This is the large pulley of a 4 to 1 belt drive that turns a mirror shell round a fixed lamp. The small pulley has 18 teeth, and the belt is HTD 3M, 9 mm wide.

Take the pulley's underside as z = 0.

- The belt runs from z = 1 to 10.
- A 1 mm disc lies on the pulley's upper face at z = 11, and the hub on that. The disc has a 37.3 mm bore, and four 4.5 mm holes in line with the hub's threads. The hub has a 37 mm bore and four M4 threads on a 46 mm circle.
- A bearing in the hub's bore has its outer ring's lower face at z = 14. The pulley must press on that ring (37 outside, 29.3 inside) and not on the inner one, which is fixed.
- A fixed neck, 28 mm across, passes through the middle.

Peak torque at the shell is 0.9 N m at 5 rpm. It is dry under the deck. 600 a year.

Four to one on 18 teeth means 72 teeth, so the rim is 68 mm across. At a pitch radius of 34.4 mm the belt pulls with only 0.9 / 0.0344 = 26 N, and aluminium 6061 is ample.

The pulley is 11 wide, 1 mm more than the belt on each side. A spigot 3 high goes through the disc and into the hub. It centres the pulley and presses on the bearing's outer ring. Its 33 mm bore clears the fixed neck by 2.5 mm and stays off the inner ring.

Hobbing isn't needed for round HTD grooves. The blank is turned with stock on the rim, and a mill drills 72 holes of 2 mm just inside it. Cutting the rim to size then opens them into grooves. Their mouths are flared with a 2.5 mm tool so that no edge bites the belt.

Four countersunk M4 screws go up from below, with their heads flush.

CAD program (build123d, mm):

```python
"""Shell pulley."""

import math
from build123d import *

BEARING_OD = 37
HUB_PCD = 46
BELT_PITCH = 3
BIG_TEETH = 72
PITCH_LINE = 0.38
GROOVE_D = 2
GROOVE_SINK = 0.25
MOUTH_D, MOUTH_SINK = 2.5, -0.5  # each groove's mouth is flared, so that no edge bites the belt
PULLEY_W = 11
PULLEY_SPIGOT = 3
CLEAR = {3: 3.4, 4: 4.5, 5: 5.5, 6: 6.6, 8: 9}  # ISO 273 holes
SINK = {3: 6.8, 4: 9.1}  # for ISO 10642 heads
LEAD = 0.5  # lead-in chamfer
FLIP = Rot(180, 0, 0)


def polar(r, angle, at=(0, 0)):
    return at[0] + r * math.cos(math.radians(angle)), at[1] + r * math.sin(math.radians(angle))


def circle_of(pcd, count, first=0, at=(0, 0)):
    return [polar(pcd / 2, first + k * 360 / count, at) for k in range(count)]


def under(z, points):
    return [Pos(x, y, z) * FLIP for x, y in points]


def outline(points):
    """A face through (x, y) corners; a third number chamfers the corner, or rounds it if it is negative."""
    with BuildSketch(mode=Mode.PRIVATE) as sketch:
        Polygon(*[p[:2] for p in points], align=None)
        for x, y, size in (p for p in points if len(p) == 3):
            corner = sketch.vertices().sort_by_distance((x, y, 0))[0]
            chamfer(corner, size) if size > 0 else fillet(corner, -size)
    face = sketch.sketch.face()
    return face if face.normal_at().Z > 0 else -face


def turned(*points):
    """The body of revolution about z through (radius, z) corners."""
    return Solid.revolve(Plane.XZ * outline(points), 360, Axis.Z)


def countersunk(d, depth):
    """A clearance hole going down from z = 0, sunk for an ISO 10642 head."""
    return turned((0, 0), (SINK[d] / 2, 0), (CLEAR[d] / 2, (CLEAR[d] - SINK[d]) / 2), (CLEAR[d] / 2, -depth), (0, -depth))


def cut(tool, places):
    return [place * tool for place in places]


HUB_SCREWS = circle_of(HUB_PCD, 4, 45)


def tip_radius(teeth):
    return teeth * BELT_PITCH / math.tau - PITCH_LINE


def grooves(teeth, sink=GROOVE_SINK):
    """The middles of an HTD pulley's round grooves."""
    return circle_of(2 * (tip_radius(teeth) - sink), teeth)


def pulley_blank(rim):
    spigot, top = BEARING_OD / 2 - 0.02, PULLEY_W + PULLEY_SPIGOT
    return turned((16.5, 0, LEAD), (rim, 0), (rim, PULLEY_W), (spigot, PULLEY_W), (spigot, top, 0.3), (16.5, top))


with BuildPart() as pulley:
    add(pulley_blank(tip_radius(BIG_TEETH)))
    for d, sink in ((GROOVE_D, GROOVE_SINK), (MOUTH_D, MOUTH_SINK)):
        with Locations(grooves(BIG_TEETH, sink)):
            Hole(d / 2)
    add(cut(countersunk(4, PULLEY_W), under(0, HUB_SCREWS)), mode=Mode.SUBTRACT)

result = pulley.part
```
